- Inner half of the housing round a powered knee or ankle on a patient's right leg; the same piece serves both joints. 80 a year.
- Datum: joint axis in the plane of the leg's rods; "in" towards the other leg, y to the rear, z up.
- Mounting plate: face 54 mm in, M4 threads at (y, z) = (−64, 46) and (62, 96).
- A 76 mm flange turns on the axis and comes out to 114 mm in. At the ankle, the foot sensor's 2.5 mm cable turns with it, and runs into the housing along its rim.
- Motor: 60 mm square, turned 37° so that one side faces the joint axis; its own axis at (179, 135), reaching 224 mm in. Its sockets stand 8 mm proud on that side.
- A fixed bar, 50 × 20 mm, comes out at (−40, 95).
- The outer half meets it 10 mm in. Two cable grommets for 26 mm holes sit on that seam, above and below the motor's arm, 182 mm along it from the axis.
- Knocks, disinfectant, hands close by.
- With the knee bent 90° and the shank at 397 mm, the ankle's housing comes within 0.5 mm of the knee's housing, and the calf cuff within about 4 mm.

The motor makes this a deep part: from the seam to the tail's end it is 235 mm. Sheet can't be drawn over a narrow tail and inside bosses, so I mould it in ABS, in an aluminium tool, and paint it.

The wall is 3 mm. The sides have a degree or more of draft from the seam, and inside corners are rounded 1.5 mm, or 0.75 mm at the bosses. The tail ends 245 mm in, which leaves 18 mm behind the motor.

At the knee this housing can crush a finger against the ankle's housing or the calf cuff: at 90° less than 0.5 mm is left to the first, and about 4 mm to the second. I ask the controller's designer to end the knee's bend while 25 mm is still open, at about 75° with a 397 mm shank and sooner with a shorter one. Until the controller does so, the robot mustn't run on a patient.

The face lies 94 mm in, so the turning flange comes through it. An 84 mm hole leaves 4 mm all round, too little for a finger. The ankle's 2.5 mm cable turns in that gap with 1.5 mm to spare; an 82 mm hole would leave it 0.5 mm in all, and it would chafe on the edge. For the cable's sake the hole's edges are also rounded 0.5 mm. The fixed bar gets a 52 × 22 mm window.

Two hollow bosses reach down to the plate and sink the M4 heads. Half of each grommet's hole is notched into the seam, so cables can be laid in with the outer half off.

The part in CadQuery (millimetres):

```python
"""Right inner leg cover."""

import math
import cadquery as cq

WALL, DRAFT = 3, 1 / 55  # of the printed and the moulded covers; the draft is a degree
COVE, BOSS_ROOT = WALL / 2, WALL / 4  # radii in the moulded covers' inside corners: between walls, and at the screws' bosses
TAIL = (180, 135)  # y, z of the tail, which holds the motor
TAIL_R, TAIL_END, LEG_IN, LEG_SEAM = 45, -245, -94, -10
LEG_COVER = [(-89, -90, 88), (68, -90, 84), (92, 11, 60), (243, 125, TAIL_R), (195.5, 197, TAIL_R), (80, 134, 120), (-89, 123, 36)]
LEG_PLATE_X = -54
LINK_R = 38
LEG_INNER_SCREWS = [(-64, 46), (62, 96)]
LEG_PORTS = ((182, 4), (182, 2))  # distance along the tail, and the side of LEG_COVER
POST_Z, POST_SCREWS = 95, (-55, -25)
CLEAR = {4: 4.5}


def rim(corners, x, inset):
    """The outline through corners (y, z, radius) in the plane x, each side moved inward by inset (one number, or one for each side)."""
    n = len(corners)
    insets = inset if isinstance(inset, list) else [inset] * n
    points = [cq.Vector(c[0], c[1], 0) for c in corners]
    ways = [(points[(k + 1) % n] - points[k]).normalized() for k in range(n)]
    arcs = []
    for k, corner in enumerate(corners):
        a, b = ways[k - 1], ways[k]
        turn = math.atan2(a.cross(b).z, a.dot(b))
        at = points[k] + (b * insets[k - 1] - a * insets[k]) * (1 / math.sin(turn))
        r = corner[2]
        if not isinstance(inset, list):
            r -= math.copysign(1, turn) * inset
        run = r * math.tan(abs(turn) / 2)
        arcs.append((at - a * run, at + (b - a).normalized() * (r * (1 / math.cos(turn / 2) - 1)), at + b * run))
    outline = cq.Workplane("YZ", origin=(x, 0, 0)).moveTo(arcs[0][0].x, arcs[0][0].y)
    for k, (_, middle, end) in enumerate(arcs):
        following = arcs[(k + 1) % n][0]
        outline = outline.threePointArc(middle, end).lineTo(following.x, following.y)
    return outline.close().val()


def loft(rims):
    return cq.Workplane(obj=cq.Solid.makeLoft(rims, True))


def tapered(corners, x, height, edge, wall):
    """A drafted body from the plane x toward -x, its far rim rounded. corners: (y, z, radius at the plane, radius at the far end, lean of the side that follows).
    With wall: the room inside it."""
    def level(h):
        f = h / height
        rows = [(c[0], c[1], c[2] + (c[3] - c[2]) * f - wall * math.hypot(1, (corners[k - 1][4] + c[4]) / 2 / height)) for k, c in enumerate(corners)]
        return rim(rows, x - h, [c[4] * f + wall * math.hypot(1, c[4] / height) for c in corners])
    return loft([level(0), level(height - wall)]).faces("<X").edges().fillet(edge - wall)


def blended(body, boss, r):
    """The two as one, with a fillet where they meet."""
    shells = [part.val().Shells()[0] for part in (body, boss)]

    def on_both(edge):
        spots = [cq.Vertex.makeVertex(*edge.positionAt(t).toTuple()) for t in (0.1, 0.9)]
        return all(shell.distance(spot) < 1e-3 for shell in shells for spot in spots)
    return body.union(boss).edges().filter(on_both).fillet(r)


def leg_body(wall=0.0):
    """The inner half of the leg, up to its seam. With wall: the room inside it."""
    body = loft([rim(LEG_COVER, x, wall + DRAFT * (LEG_SEAM - x)) for x in (LEG_IN + wall, LEG_SEAM - 0.5)])
    body = body.faces("<X").edges().fillet(16 - wall)
    neck = [(TAIL[0] - 62, TAIL[1] - 42, 34, 30, 3), (TAIL[0] + 43, TAIL[1] - 42, 37, 31, 3), (TAIL[0] + 43, TAIL[1] + 42, 34, 31, 3), (TAIL[0] - 62, TAIL[1] + 42, 34, 30, 18)]
    tail = tapered(neck, LEG_IN + 20, LEG_IN + 20 - TAIL_END, 14, wall)
    tail = tail.rotate((0, *TAIL), (1, *TAIL), math.degrees(math.atan2(TAIL[1], TAIL[0])))
    return blended(body, tail, COVE + wall)


def seat_screws(cover):
    """Hollow bosses for M4 screws, from the plane on which they seat out to the skin."""
    depth = LEG_PLATE_X - LEG_IN - 2
    for y, z in LEG_INNER_SCREWS:
        boss = cq.Solid.makeCone(7, 7 + depth * DRAFT, depth, cq.Vector(LEG_PLATE_X, y, z), cq.Vector(-1, 0, 0))
        cover = cover.union(cq.Workplane(obj=boss))
    first, second = [
        cq.selectors.BoxSelector((LEG_IN + 1, y - 9, z - 9), (LEG_IN + 6, y + 9, z + 9), boundingbox=True)
        for y, z in LEG_INNER_SCREWS
    ]
    cover = cover.edges(first + second).fillet(BOSS_ROOT)

    floor = LEG_PLATE_X - WALL
    cover = cover.cut(cq.Workplane("YZ", origin=(floor, 0, 0)).pushPoints(LEG_INNER_SCREWS).circle(CLEAR[4] / 2).extrude(WALL + 1))
    # the room for each cover screw's head and its driver, from the floor of its boss outward
    for y, z in LEG_INNER_SCREWS:
        well = cq.Solid.makeCone(4.75, 4.75 + 40 * DRAFT, 40, cq.Vector(floor, y, z), cq.Vector(-1, 0, 0))
        cover = cover.cut(cq.Workplane(obj=well).faces(">X").edges().fillet(BOSS_ROOT))
    return cover


def notch(along, side, d):
    """A round way through a side wall at the seam, for a grommet."""
    a, b = [cq.Vector(LEG_SEAM, c[0], c[1]) for c in LEG_COVER[side:side + 2]]
    tail = cq.Vector(0, *TAIL).normalized()
    seat = a + (b - a) * ((along - a.dot(tail)) / (b - a).dot(tail))
    outward = (b - a).normalized().cross(cq.Vector(1, 0, 0))
    return cq.Workplane(obj=cq.Solid.makeCylinder(d / 2, 20, seat - outward * 10, outward))


def make_left_inner_leg_cover():
    cover = seat_screws(leg_body().cut(leg_body(WALL)))

    # the cables come in on top of the tail, and leave under it
    for along, side in LEG_PORTS:
        cover = cover.cut(notch(along, side, 26))

    r = LINK_R + 4  # the foot sensor's 2.5 mm cable turns in this gap, and a finger doesn't fit
    cover = cover.cut(cq.Workplane("YZ", origin=(LEG_PLATE_X, 0, 0)).circle(r).extrude(-60))
    lips = cq.selectors.BoxSelector((LEG_IN - 1, -r - 1, -r - 1), (LEG_IN + WALL + 1, r + 1, r + 1), boundingbox=True)
    cover = cover.edges(lips).fillet(0.5)  # the cable may touch here

    window = (
        cq.Workplane("YZ", origin=(LEG_PLATE_X, sum(POST_SCREWS) / 2, POST_Z))
        .rect(POST_SCREWS[1] - POST_SCREWS[0] + 22, 22)
        .extrude(-60)
        .edges("|X")
        .fillet(3)
    )
    return cover.cut(window)


def make_right_inner_leg_cover():
    return make_left_inner_leg_cover().mirror("YZ")


result = make_right_inner_leg_cover()
```
